This belt pulley also drives a wheel and, when the wheel is off, runs as a track wheel on its belt. Four per robot, 240 a year, in dust and wet.

Datum: the belt's middle, outward positive. The belt is T5, toothed on both faces, 10 wide, 96 teeth, over two equal pulleys 135 apart; its back is 1 thick and its teeth 1.2 high. It must touch the floor first, and must come off outward. The axle is 8 mm, ending at +13, with a flat at radius 3.2 centred on +2.5. The bearing's inner ring, 11.5 across, ends at -2. A 23 mm housing nose, with a 16.5 mm opening, reaches -1. Behind it three M3 heads on a 39 mm circle, centred 1.5 mm above the axle, stand up to -8.35 and need a key from outside. The wheel's socket is a 12 mm hexagon, 6 deep, seating at +13.5. Torque reaches 1.5 N m; the wheel's 150 N acts at +26.

Two equal pulleys 135 mm apart use 54 of the belt's 96 teeth on the straights, so each has 42, on a 66 mm diameter. A bought pulley's flanges would stand above the belt, so I turn this one from 6061 and mill the teeth. The gap floors are rounded for an end mill.

The inner flange is in one piece with it, 69 mm across: 0.5 mm over the belt's back, 0.7 mm below its outer teeth. Its rim leans away 20 degrees to lead the belt in. The outer side has only a 50.9 mm spigot and three M3 threads for a removable flange.

Behind the web a 48 mm cup clears the housing's nose, and a 10.8 mm boss bears on the inner ring alone. Three windows lighten it and let a key through to the housing's screws. The set screw goes down one of the 8 mm spokes between them, onto the axle's flat.

The wheel's hexagon ends at +13.5, half a millimetre beyond the axle, so the wheel clamps against the pulley. Its end is tapered to find the socket.

The model, in build123d:

```python
"""Pulley. Teeth, inner flange and wheel hexagon in one. It also serves as a track wheel, so its flanges stay under the belt's outer teeth.

z = 0 is the belt's middle, and z points outward. Sizes named _X are measured from the robot's middle, 62.5 further in.
"""

import math
from build123d import *

LEAD_IN = 0.3
CORNER_R = 3.5
CORE = {3: 2.5, 4: 3.3}
RUN_OUT = 2  # of a blind hole, past its thread
AXLE_D = 8
BEARING_W = 6
OUTER_BEARING_X = 54.5
SEAT_X = OUTER_BEARING_X + BEARING_W  # the journal ends, and the pulley's seat begins
INNER_SHOULDER = 10.8
HOUSING_LIP = 1
NOSE_X = SEAT_X + HOUSING_LIP
HOUSING_ANGLES = (90, 210, 330)
SET_SCREW_X = 65
PULLEY_TEETH = 42
BELT_X = 62.5
PULLEY_D, PULLEY_W = 66, 11
GAP_DEPTH, GAP_TOP, GAP_FLOOR, GAP_R = 1.5, 3.2, 2, 1.3  # T5 gaps, their floors rounded for an end mill
FLANGE_D = 69
FLANGE_T = 1.5
FLARE_H, FLARE_ANGLE = 0.7, 20  # their rims lean away from the belt, and lead it in
FLARE_DEPTH = FLARE_H * math.tan(math.radians(FLARE_ANGLE))
FLANGE_BORE, FLANGE_PCD, FLANGE_THREAD = 51, 57, 5.5
FLANGE_SPIGOT, PULLEY_HALF = FLANGE_BORE - 0.1, PULLEY_W / 2 + FLANGE_T
PULLEY_HUB_D, PULLEY_RIM_D, SPOKE_W, PULLEY_THREAD_R, KEY_WELL = 18, 48, 8, 11, 4.2
CUP_X = NOSE_X + 0.5  # the housing's nose reaches into the pulley
HEX_AF, HEX_CORNERS, HEX_END_X, HEX_TIP = 12, 13, 76, 10.4  # 12 mm wheel hexagon, with a lead-in of 0.8 on its flats
UP = (Align.CENTER, Align.CENTER, Align.MIN)
DOWN = (Align.CENTER, Align.CENTER, Align.MAX)


def polar(d, angles):
    return [(d / 2 * math.cos(math.radians(a)), d / 2 * math.sin(math.radians(a))) for a in angles]


def half_section(*points):
    """The (radius, z) outline of a turned piece."""
    with BuildSketch(Plane.XZ) as section:
        Polygon(*points, align=None)
    return section.sketch


def blind_thread(d, depth):
    """A tapped hole with its run-out, at each of the current places."""
    Hole(d / 2, depth)
    Hole(CORE[d] / 2, depth + RUN_OUT)


def pulley_windows():
    """Three windows that save weight and let a key through to the housing screws"""
    with BuildSketch() as windows:
        Circle(PULLEY_RIM_D / 2)
        Circle(PULLEY_HUB_D / 2, mode=Mode.SUBTRACT)
        with PolarLocations(0, 3, 30):
            Rectangle(PULLEY_D, SPOKE_W, align=(Align.MIN, Align.CENTER), mode=Mode.SUBTRACT)
        fillet(windows.vertices(), CORNER_R)
    return windows.sketch


def tooth_gap():
    tip, root = PULLEY_D / 2, PULLEY_D / 2 - GAP_DEPTH
    with BuildSketch() as gap:
        Polygon((root, -GAP_FLOOR / 2), (tip, -GAP_TOP / 2), (tip, GAP_TOP / 2), (root, GAP_FLOOR / 2), align=None)
        fillet(gap.vertices().group_by(Axis.X)[0], GAP_R)
    return gap.sketch


tip, nose, hex_end, gap = PULLEY_D / 2, BELT_X - SEAT_X, HEX_END_X - BELT_X, tooth_gap()
rim, face = FLANGE_D / 2, -PULLEY_W / 2
with BuildPart() as pulley:
    revolve(half_section((0, 0), (HEX_CORNERS / 2, 0), (HEX_CORNERS / 2, hex_end - (HEX_CORNERS - HEX_TIP) / 2), (HEX_TIP / 2, hex_end), (0, hex_end)), Axis.Z)
    with BuildSketch():
        RegularPolygon(HEX_AF / 2, 6, major_radius=False)
    extrude(amount=hex_end, mode=Mode.INTERSECT)
    with BuildSketch():
        Circle(tip)
        with PolarLocations(0, PULLEY_TEETH, 180 / PULLEY_TEETH):
            add(gap, mode=Mode.SUBTRACT)
    extrude(amount=PULLEY_W / 2, both=True)
    revolve(half_section((0, -PULLEY_HALF), (rim, -PULLEY_HALF), (rim, face - FLARE_DEPTH), (rim - FLARE_H, face), (0, face)), Axis.Z)
    Cylinder(FLANGE_SPIGOT / 2, PULLEY_HALF, align=UP)
    # Cup round the housing's nose, and a boss that bears on the outer bearing's inner ring
    with Locations((0, 0, CUP_X - BELT_X)):
        Cylinder(PULLEY_RIM_D / 2, PULLEY_W, align=DOWN, mode=Mode.SUBTRACT)
    Cylinder(INNER_SHOULDER / 2, nose, align=DOWN)
    extrude(pulley_windows(), amount=PULLEY_HALF, both=True, mode=Mode.SUBTRACT)
    with Locations(Pos(0, 0, -nose) * Rot(180, 0, 0)):
        CounterSinkHole(AXLE_D / 2, AXLE_D / 2 + LEAD_IN, nose + hex_end, 90)
    with Locations(*[(x, y, PULLEY_W / 2) for x, y in polar(FLANGE_PCD, HOUSING_ANGLES)]):
        blind_thread(3, FLANGE_THREAD)
    # Set screw down one spoke, on the axle's flat
    with Locations(Pos(0, -tip, SET_SCREW_X - BELT_X) * Rot(90, 0, 0)):
        CounterBoreHole(4 / 2, KEY_WELL / 2, tip - PULLEY_THREAD_R, tip)

result = pulley.part
```
